Rain must stay out of a valve's worm gearbox, and the top journal of its output gear needs a bearing; one lid does both, 3,000 times a year. From the gear's axis, with x along the worm, the housing's joint face is 107 mm round with a chamber reaching y = -74 mm, and opens 81 mm round plus a pocket up to 48.2 mm wide that reaches y = -68.5 mm; it has M5 threads on a 92 mm circle at -45, 52, 128 and 225°, and 4 mm dowels at 0 and 180° that rise 4.1 mm into the lid. A 0.5 mm rubber gasket, squeezed to 0.4 mm, lies between housing and lid. The journal is 39.92 mm across, pushes sideways with about 400 N and has an O-ring 6 mm above the lid's underside, while a 52 mm pointer turns 11.6 mm above that underside, lying at 0° when shut and 90° when open, and must be readable at shut, half and open.

Grey iron makes both lid and bearing, so the 40 mm bore needs no bush. It is sand cast, faced, bored and powder coated.

The plate is 8 mm thick. A 49 mm boss raises it to 10 mm round the bore, so the journal's O-ring lies well inside and the pointer still clears by 1.6 mm. The bore's lower mouth is tapered, because the lid is lowered over that O-ring.

The outline is a 106 mm circle with a nose tapering to 55 mm at the front. That leaves about 5.5 mm of joint in front of the worm pocket and more beside it.

Two blind 4.03 mm holes slip over the dowels and set the bore true to the housing; the 5.5 mm bolt holes only clamp.

Three ticks at 0, 45 and 90° are milled 0.6 mm deep. They start 28 mm from the axis, just outside the pointer.

The part in OpenSCAD (millimetres):

```openscad
// Cover.

$fn = 96;

STOCK = 2;  // on faces that are machined
DRAFT = 1.5;
SMALL_R = 1.5;
LEAD_IN = 1.5;  // where a seal enters a bore
LEAD_IN_SLOPE = tan(30);
REAM_STOP = 0.5;  // a blind hole is drilled so much deeper than it is reamed
COVER_BOLT_HOLE = 5.5;
TRAVEL = 90;
CHAMBER_FRONT = 74;
CHAMBER_R = 4;
DOWEL_DRILL = 3.8;
DOWEL_SLIP_D = 4.03;
DOWEL_SLIP_L = 5;
COVER_D = 106;
COVER_T = 8;
NOSE_W = 55;
NOSE_ROOT_W = 82;
NOSE_ROOT_Y = 32;
COVER_BOSS_D = 49;
COVER_BOSS_H = 2;
BOSS_DRAFT = 5;
COVER_CIRCLE = 92;
COVER_ANGLES = [-45, 52];  // front and rear bolts, on the right
TICK_FROM = 29;
TICK_TO = 36;
TICK_W = 1.587;
TICK_DEPTH = 0.6;
UPPER_JOURNAL = 40;
eps = 0.01;

function polar(r, angle) = [r * cos(angle), r * sin(angle)];

function arc(centre, r, from, to, steps) =
    [for (i = [0:steps]) centre + polar(r, from + (to - from) * i / steps)];

COVER_BOLTS = [for (a = COVER_ANGLES, b = [a, 180 - a]) polar(COVER_CIRCLE / 2, b)];
DOWELS = [for (a = [0, 180]) polar(COVER_CIRCLE / 2, a)];

// The room of blind reamed holes over a flat-bottomed drill.
module reamed(points, d, drill, depth) {
    for (p = points)
        translate([p.x, p.y, -eps]) {
            cylinder(h = depth + eps, d = d);
            cylinder(h = depth + REAM_STOP + eps, d = drill);
        }
}

// The room of a bore's mouth that a seal passes, up from z = 0.
module lead_in(d) {
    translate([0, 0, -eps])
        cylinder(
            h = LEAD_IN + 2 * eps,
            r1 = d / 2 + (LEAD_IN + eps) * LEAD_IN_SLOPE,
            r2 = d / 2 - eps * LEAD_IN_SLOPE
        );
}

// The disc and its nose, counterclockwise, with all sides moved in by inset.
function cover_outline(inset) =
    let (
        // the nose's side leans by this angle
        lean = atan((NOSE_ROOT_W - NOSE_W) / 2 / (CHAMBER_FRONT - NOSE_ROOT_Y)),
        corner = [
            NOSE_W / 2 - CHAMBER_R * (1 - sin(lean)) / cos(lean),
            -CHAMBER_FRONT + CHAMBER_R
        ],
        // the fillet between nose and disc touches both from outside
        side = NOSE_W / 2 * cos(lean) + CHAMBER_FRONT * sin(lean),
        root_r = COVER_D / 2 + CHAMBER_R,
        root_angle = -lean - acos((side + CHAMBER_R) / root_r),
        right = concat(
            arc(corner, CHAMBER_R - inset, -90, -lean, 24),
            arc(polar(root_r, root_angle), CHAMBER_R + inset, 180 - lean, 180 + root_angle, 12),
            arc([0, 0], COVER_D / 2 - inset, root_angle + 1, 90, 129)
        )
    )
    concat(right, [for (i = [len(right) - 2:-1:0]) [-right[i].x, right[i].y]]);

module cover_plate() {
    // inset and height, up the drafted side and round the top edge
    edge = concat(
        [[0, -STOCK]],
        arc(
            [
                (COVER_T + STOCK - SMALL_R) * tan(DRAFT) + SMALL_R / cos(DRAFT),
                COVER_T - SMALL_R
            ],
            SMALL_R, 180 - DRAFT, 90, 16
        )
    );
    n = len(cover_outline(0));
    top = (len(edge) - 1) * n;
    polyhedron(
        points = [for (e = edge) for (p = cover_outline(e[0])) [p.x, p.y, e[1]]],
        faces = concat(
            [[for (i = [0:n - 1]) i]],
            [[for (i = [n - 1:-1:0]) top + i]],
            [
                for (k = [0:n:top - n], i = [0:n - 1])
                    let (j = (i + 1) % n)
                    each [[k + i, k + n + i, k + n + j], [k + i, k + n + j, k + j]]
            ]
        ),
        convexity = 4
    );
}

module cover_boss() {
    root = [
        COVER_BOSS_D / 2 - SMALL_R * tan(BOSS_DRAFT) + SMALL_R / cos(BOSS_DRAFT),
        COVER_T + SMALL_R
    ];
    rotate_extrude()
        polygon(concat(
            [[0, COVER_T - 1], [root.x, COVER_T - 1]],
            arc(root, SMALL_R, 270, 180 + BOSS_DRAFT, 16),
            [
                [COVER_BOSS_D / 2 - COVER_BOSS_H * tan(BOSS_DRAFT), COVER_T + COVER_BOSS_H],
                [0, COVER_T + COVER_BOSS_H]
            ]
        ));
}

module cover_casting() {
    cover_plate();
    cover_boss($fn = 192);
}

module machined_off() {
    translate([0, 0, -STOCK])
        cube([4 * COVER_D, 4 * COVER_D, 2 * STOCK], center = true);
}

module bore() {
    translate([0, 0, -eps])
        cylinder(h = 2 * COVER_T, d = UPPER_JOURNAL);
}

module bolt_holes() {
    for (p = COVER_BOLTS)
        translate([p.x, p.y, -eps])
            cylinder(h = 2 * COVER_T, d = COVER_BOLT_HOLE);
}

// shut, half and open
module ticks() {
    for (a = [0:TRAVEL / 2:TRAVEL])
        rotate([0, 0, a])
            hull()
                for (x = [TICK_FROM, TICK_TO])
                    translate([x, 0, COVER_T - TICK_DEPTH])
                        cylinder(h = TICK_DEPTH + eps, d = TICK_W);
}

difference() {
    cover_casting();
    machined_off();
    bore($fn = 192);
    lead_in(UPPER_JOURNAL, $fn = 192);
    reamed(DOWELS, DOWEL_SLIP_D, DOWEL_DRILL, DOWEL_SLIP_L);
    bolt_holes();
    ticks();
}
```
